- Job: carries one short edge of an electronics tray inside a welded steel chassis.
- Datum: inner face of the chassis side wall, a 10 mm steel plate with a slot 30.4 x 10.4 mm for locating the ledge. The slot's top edge is 0.2 mm above the tray's underside.
- The tray's edge ends 23 mm from the wall. It has two 5 mm holes for M4 screws, 32 mm from the wall and 60 mm to either side of the slot's middle.
- Units hang under the tray to within 46 mm of the wall.
- Load: half of a 3 kg tray, with shocks over door sills, and the push of a screwdriver from above.
- Indoors, dry. 400 a year, for left and right walls.

With 15 N to carry, strength decides nothing here; location and threads do. The ledge is laser-cut from 10 mm S235, the wall's own thickness, so M4 screws get a deep thread and no nuts are needed where a hand can't reach.

It stands 42 mm out from the wall. That puts 19 mm of it under the tray and keeps it 4 mm clear of the hanging units. At 140 mm long it leaves 10 mm beyond each screw. A 30 mm tongue reaches 9 mm into the wall's slot and sets height and position, so the welder needs no jig.

The two inner corners are rounded by 8 mm. The shape is symmetrical, so one part serves both walls. It is coated with the chassis.

The part in FreeCAD (millimetres):

```python
"""Tray ledge. The origin is the middle of its free edge, on the underside; the wall's inner face lies at y = 42, and the tongue points to +Y."""

import FreeCAD as App
import Part
from FreeCAD import Vector

WALL_T = 10
SHELF_T = 10
WALL_Y = 212
TENON = 30
TRAY_LEDGE_L, TRAY_LEDGE_Y, TRAY_LEDGE_SCREW = 140, 160, (60, 170)
CORNERS = [(1, 1), (-1, 1), (-1, -1), (1, -1)]


def four(x, y):
    return [(sx * x, sy * y) for sx, sy in CORNERS]


def area(x0, x1, y0, y1):
    return Part.makeBox(x1 - x0, y1 - y0, SHELF_T, Vector(x0, y0, 0))


def holes(d, spots):
    return [Part.makeCylinder(d / 2, SHELF_T, Vector(x, y, 0)) for x, y in spots]


def tenons(middles, y0, y1):
    """Tongues, TENON wide, about the given middles and from y0 to y1."""
    return [area(x - TENON / 2, x + TENON / 2, y0, y1) for x in middles]


ledge = area(-TRAY_LEDGE_L / 2, TRAY_LEDGE_L / 2, TRAY_LEDGE_Y, WALL_Y - WALL_T)
ledge = ledge.multiFuse(tenons([0], TRAY_LEDGE_Y, WALL_Y - 1)).removeSplitter()

free_corners = [
    e for e in ledge.Edges
    if abs(abs(e.CenterOfMass.x) - TRAY_LEDGE_L / 2) < 1e-4
    and abs(e.CenterOfMass.y - TRAY_LEDGE_Y) < 1e-4
]
ledge = ledge.makeFillet(8, free_corners)
ledge = ledge.cut(holes(4, four(*TRAY_LEDGE_SCREW)[:2]))

result = ledge.translated(Vector(0, -TRAY_LEDGE_Y, 0))
Part.show(result)
```
